Three fingers of a prosthetic hand touch objects through this part, and one design must serve them all, at 600 a year. Its seat is a flat, 22 mm long, that slopes 14° to the finger's axis and ends in an arc of 8 mm radius toward the hand; the fingertip round it is at most 13.8 mm wide, and two holes, 2.5 mm across and 1.3 mm deep, lie 15 mm from the tip, 3 mm to each side of the middle. A third, 2.2 mm across, opens in the middle, 13 mm from the tip, and leads to the thread of the screw that holds the tendon. The pad presses with up to 6 N in a pinch, takes 50 N when the open hand pushes a door, and meets dust, skin grease and constant rubbing.

A fingertip needs to give a little and not slide. I use TPU in a two-part mould, which is worth its price at 600 a year.

The pad completes the rounded fingertip above the sloping flat. It grows to about 4.5 mm thick some 10 mm from the tip, where a pinch lands, and thins toward both ends. That depth lets it flatten round small objects, while the seat behind it carries the 50 N push.

Five grooves cross the face, starting 5.8 mm from the tip at 3.4 mm pitch. Each is about 1.2 mm wide and 0.6 mm deep, so most of the thickness remains under them. They run across the finger, against the direction in which a pinched object slips.

Two pegs, 2.4 mm across and 1.2 mm high, fit the holes with 0.05 mm a side. They place the pad during bonding and take shear. Keep the adhesive off the 2.2 mm hole, or it runs into the screw's thread. The hand end follows the seat's arc, which meets the sides at about 145°, where a straight end would leave square corners to lift.

CAD program (build123d, mm):

```python
"""Fingertip pad."""

import functools
import math
from build123d import *

FINGERS = {"index": (18.2, 98, 5, 40, (22.5, -4)), "middle": (-0.3, 99, 1.5, 44, (-6, -11.6)),
           "ring": (-18.8, 97, -1.5, 42, (-24, -10.9)), "little": (-37.3, 94, -5, 37, (-32.2, -11.3))}
DISTAL_ROWS = [(-7.5, 6.6, -6.6, 6.7, 3.4), (3, 6.6, -6.6, 6.6, 3.4), (9, 6.3, -6.8, 6.2, 3)]
TIP_ROWS = [(-24, 5.8, -7, 4.8, 2.5), (-17, 6.4, -10.4, 2.5, 2.4), (-10, 6.9, -12.7, -0.1, 2.4), (-5, 6.1, -13, -2.6, 2.3),
            (-2, 4.5, -12.3, -4.8, 2.2), (-0.5, 2.5, -11, -6.8, 2), (0, 0.7, -9.6, -8.4, 2)]  # z from the tip
PEG, PEG_H = 2.4, 1.2  # keys of the pads
GRIP_PEGS, TIP_PEGS, THUMB_PEGS = ([(-x, y), (x, y)] for x, y in ((3.6, 0), (3, -15), (5, -13)))
TIP_SEAT, TIP_SLOPE, TIP_PAD = -10.6, 14, 22  # the tip pad's seat: y at the tip, angle, length
TIP_GROOVES = {"finger": (5.8, 3.4, 5), "index": (9.8, 2.6, 4)}  # first, pitch, count
TIP_ZONE = (TIP_PAD, 8)
CUT = Mode.SUBTRACT


def rod(a, b, d):
    """A cylinder of diameter d from a to b."""
    a, b = Vector(a), Vector(b)
    return Solid.make_cylinder(d / 2, (b - a).length, Plane(a, z_dir=b - a))


def between(rows, s, stops=None):
    """The row at s, on curves that pass through the rows and never overshoot them."""
    stops = stops or [r[0] for r in rows]
    rates = [[(v - u) / (t1 - t0) for u, v in zip(a, b)] for a, b, t0, t1 in zip(rows, rows[1:], stops, stops[1:])]
    slopes = [rates[0], *([2 * p * q / (p + q) if p * q > 0 else 0 for p, q in zip(a, b)] for a, b in zip(rates, rates[1:])), rates[-1]]
    k = sum(s > t for t in stops[1:-1])
    h = stops[k + 1] - stops[k]
    t = (s - stops[k]) / h
    return [(1 + 2 * t) * (1 - t) ** 2 * a + t * (1 - t) ** 2 * h * p + t * t * (3 - 2 * t) * b + t * t * (t - 1) * h * q
            for a, b, p, q in zip(rows[k], rows[k + 1], slopes[k], slopes[k + 1])]


def squarish(degrees, n):
    """A point of the unit superellipse: n = 2 is round, 6 nearly square."""
    c, s = math.cos(math.radians(degrees)), math.sin(math.radians(degrees))
    r = (abs(c) ** n + abs(s) ** n) ** (-1 / n)
    return r * c, r * s


def hoop(points):
    return Wire([Edge.make_spline([Vector(p) for p in points], periodic=True, parameters=list(range(len(points) + 1)))])


def limb(rows, count=22):
    """A smooth solid along z through rows (z, half width, y0, y1, fullness)."""
    stops = [0]
    for a, b in zip(rows, rows[1:]):
        stops.append(stops[-1] + math.hypot(b[0] - a[0], 2 * max(abs(v - u) for u, v in zip(a[1:4], b[1:4]))))
    even = [between(rows, stops[-1] * k / (count - 1), stops) for k in range(count)]
    return Solid.make_loft([hoop([(half * u, (y0 + y1) / 2 + (y1 - y0) / 2 * v, z) for u, v in (squarish(18 * k - 90, n) for k in range(20))])
                            for z, half, y0, y1, n in even])


def bead(stations):
    """A rounded ridge through stations (point, outward normal, width, height)."""
    hoops = []
    for k, (at, normal, wide, high) in enumerate(stations):
        along = stations[min(k + 1, len(stations) - 1)][0] - stations[max(k - 1, 0)][0]
        across = normal.cross(along).normalized()
        hoops.append(hoop([at - normal * (high * math.cos(j * math.pi / 4)) + across * (wide / 2 * math.sin(j * math.pi / 4)) for j in range(8)]))
    return Solid.make_loft(hoops)


def tip_seat(length):
    """The seat of a fingertip's pad: z out of the finger, y toward the tip."""
    return Pos(0, TIP_SEAT, length) * Rot(90 + TIP_SLOPE, 0, 0)


def pegs(places, grow=0.0):
    return [rod((x, y, 0.2), (x, y, -PEG_H - grow), PEG + grow) for x, y in places]


def fingertip_rows(length):
    return DISTAL_ROWS + [(length + z, *rest) for z, *rest in TIP_ROWS]


@functools.cache
def fingertip(length):
    return limb(fingertip_rows(length), 30)


def grooves(body, places, wide, deep):
    """Round grooves across a pad that lies on z = 0, one at each y."""
    cutters = []
    for y in places:
        stations = []
        for degrees in range(0, 181, 20):
            at, normal = body.find_intersection_points(Axis((0, y, 0.15), (math.cos(math.radians(degrees)), 0, 0.55 * math.sin(math.radians(degrees)))))[-1]
            normal = Vector(normal.X, 0, normal.Z).normalized()
            stations.append((at + normal * (deep / 2), -normal, 1.06 * wide, 1.5 * deep))
        ends = [(at + Vector(0.1 * math.copysign(1, at.X), 0, -1), *rest) for at, *rest in (stations[0], stations[-1])]
        cutters.append(bead([ends[0], *stations, ends[1]]))
    return cutters


def pad_zone(length, half):
    """All that lies over a tip pad's seat; it ends in an arc toward the hand."""
    with BuildPart() as zone:
        with BuildSketch():
            with Locations((0, 15 - length)):
                SlotOverall(30, 2 * half, rotation=90)
            Rectangle(2 * half, 20)
        extrude(amount=12)
    return zone.part


def tip_pad(body, seat, zone, first, pitch, count, keys):
    with BuildPart() as pad:
        add(body.moved(seat.inverse()))
        add(Pos(0, 0.05) * pad_zone(*zone), mode=Mode.INTERSECT)
        add(grooves(pad.solid(), [-first - pitch * k for k in range(count)], 1.2, 0.6), mode=CUT)
        add(pegs(keys))
    return pad.part


length = FINGERS["ring"][3]

result = tip_pad(fingertip(length), tip_seat(length), TIP_ZONE, *TIP_GROOVES["finger"], TIP_PEGS)
```
